Background: a thin folded seed trough, 284 mm long, is shaken vertically at 50 Hz. It hangs on one small guide carriage at its middle, and its ends must shake as much as its middle.

Datum: the carriage's centre; y along the trough, z up.
- Carriage: flat face, 32 mm wide, with four M3 threads at y ±12.5, z ±10. Its top edge is at z +21.
- Trough: its flat back wall, 1 mm thick, lies against the front from z -11 to +33.
- Vibrator bracket: 5 mm thick, in front of the trough, with M4 screws at y ±12, z +24.
- Two steadying blocks, 18 mm square and tapped M4, sit behind at y ±120, z +24; their screws come from the front.
- Alternating load: 12 N on each half of the trough.
- Seed dust and damp, no flaking coat.
- Yearly need: 20.

The ends shake with the middle only if the part is stiff in the direction of shaking. A plate on edge does that: 292 x 50 x 4 mm. Even with 12 N right at the end, 130 mm beyond the carriage, it bends 12 x 130³ / (3 x 193,000 x 41,667) = 0.001 mm.

Stainless 304 needs no coat that could flake into the seed. It is laser cut, then drilled, countersunk and tapped.

The trough must lie flat on the front, so the four M3 carriage screws are countersunk. Their sinks are 1.7 mm deep, which leaves 2.3 mm under the heads. The two bracket screws stand only 3 mm above the carriage, where a nut would foul it, so the plate itself is tapped M4 there and its 4 mm gives over five threads. The outer two holes are plain 4.5 mm, as the blocks behind have threads of their own. The top edge ends level with the trough's.

The model, in CadQuery:

```python
"""Back plate. x = 0 is its face on the carriage; z = 0 is the floor, 177 below the carriage's centre."""

import cadquery as cq

CLEAR = {3: 3.4, 4: 4.5, 5: 5.5, 6: 6.6}
SINK = {3: 6.8, 4: 9.0, 5: 11.3}  # countersinks for ISO 10642
GUIDE_Z = 177
CARRIAGE_SCREWS = [(a * 12.5, GUIDE_Z + b * 10) for a in (-1, 1) for b in (-1, 1)]
BACK_T = 4
BACK_L = 292
BACK_LOW = 160
BACK_TOP = 210
TROUGH_SCREW_Z = 201
PAD_Y = 120
VIB_SCREW_Y = 12

result = (
    cq.Workplane("YZ")
    .center(0, (BACK_LOW + BACK_TOP) / 2)
    .rect(BACK_L, BACK_TOP - BACK_LOW)
    .extrude(BACK_T)
    .edges("|X")
    .fillet(1)
    .faces(">X")
    .workplane(origin=(BACK_T, 0, 0))
    .pushPoints([(-PAD_Y, TROUGH_SCREW_Z), (PAD_Y, TROUGH_SCREW_Z)])
    .hole(CLEAR[4])
    .pushPoints(CARRIAGE_SCREWS)
    .cskHole(CLEAR[3], SINK[3], 90)
    # M4, tapped through
    .pushPoints([(s * VIB_SCREW_Y, TROUGH_SCREW_Z) for s in (-1, 1)])
    .hole(4)
)
```
